Job: keep a spherical bearing from being pushed sideways out of a hanger plate. All sizes are from the bearing's centre, along or square to its axis.

The plate is 160 mm thick, so its face lies at 80 mm. Its bore is 230 mm. The bearing's outer ring fills the middle 80 mm, and a loose steel ring, 229.8 × 210 × 40 mm, fills the bore up to the face. The other side is already closed. Solid plate surrounds the bore out to a radius of 200 mm.

A forked tie is pinned in the bearing. Spacers 165 mm in diameter stand on its pin, and its cheeks start at 165 mm. The tie leans up to 9° and pulls with 1.0 MN, so up to 160 kN pushes the bearing outward. The bearing must be replaceable on site. Scale falls on it. Six a year.

A bolted ring holds the loose ring in and comes off for a new bearing. I flame-cut it from 30 mm S355 plate, 320 mm outside and 210 mm inside.

The inside matches the loose ring, so the whole ring is covered. It also leaves room for the leaning pin: at the keeper's outer face, 110 mm from the centre, a 9° lean carries the spacer's edge to about 101 mm radius, and the bore is at 105.

Four M16 screws sit on a 140 mm radius, 25 mm outside the plate's bore. Grade 10.9 gives about 130 kN each, 520 kN against 160. Between the screws, though, the keeper must carry itself, and that sets its thickness. Cut it in half midway between screws: the loose ring pushes each half with 80 kN at 70 mm from the cut, and two screws hold it at 99 mm. That leaves 80 kN × 29 mm for two sections, 1.16 kN m each. At 55 × 20 mm they would see about 315 MPa, and S355 of this thickness yields at 345, which is too close. At 55 × 30 mm they see about 140 MPa. I ask the hanger's designer for M16 × 55 screws here, 10 mm longer than a 20 mm keeper takes, so that 25 mm still goes into the plate's thread.

The screws with their heads reach 126 mm from the centre, which stays clear of the fork's cheeks even when they lean in to 136. Edges are broken and painted.

The model, in FreeCAD:

```python
"""Fork keeper. z is the bearing's axis; z = 0 is the middle of the keeper's thickness, 95 mm out from the bearing's centre."""

import math

import FreeCAD as App
import Part
from FreeCAD import Vector

CLEAR = {4: 4.3, 8: 9, 12: 13.5, 16: 17.5, 20: 22, 24: 26, 36: 39, 48: 52, 64: 70}
KEEPER_T = 30  # it bends between its screws
FORK_KEEPER = (320, 210, 140, 4)


def ring(outside, inside, length):
    base = Vector(0, 0, -length / 2)
    shape = Part.makeCylinder(outside / 2, length, base)
    if inside:
        shape = shape.cut(Part.makeCylinder(inside / 2, length, base))
    return shape


def flange(outside, inside, t, bolt_r, bolts, hole, start=0):
    holes = []
    for i in range(bolts):
        a = math.radians(start + i * 360 / bolts)
        base = Vector(bolt_r * math.cos(a), bolt_r * math.sin(a), -t / 2)
        holes.append(Part.makeCylinder(hole / 2, t, base))
    return ring(outside, inside, t).cut(holes)


def keeper(outside, inside, bolt_r, bolts):
    return flange(outside, inside, KEEPER_T, bolt_r, bolts, CLEAR[16], 180 / bolts)


result = keeper(*FORK_KEEPER)
Part.show(result)
```
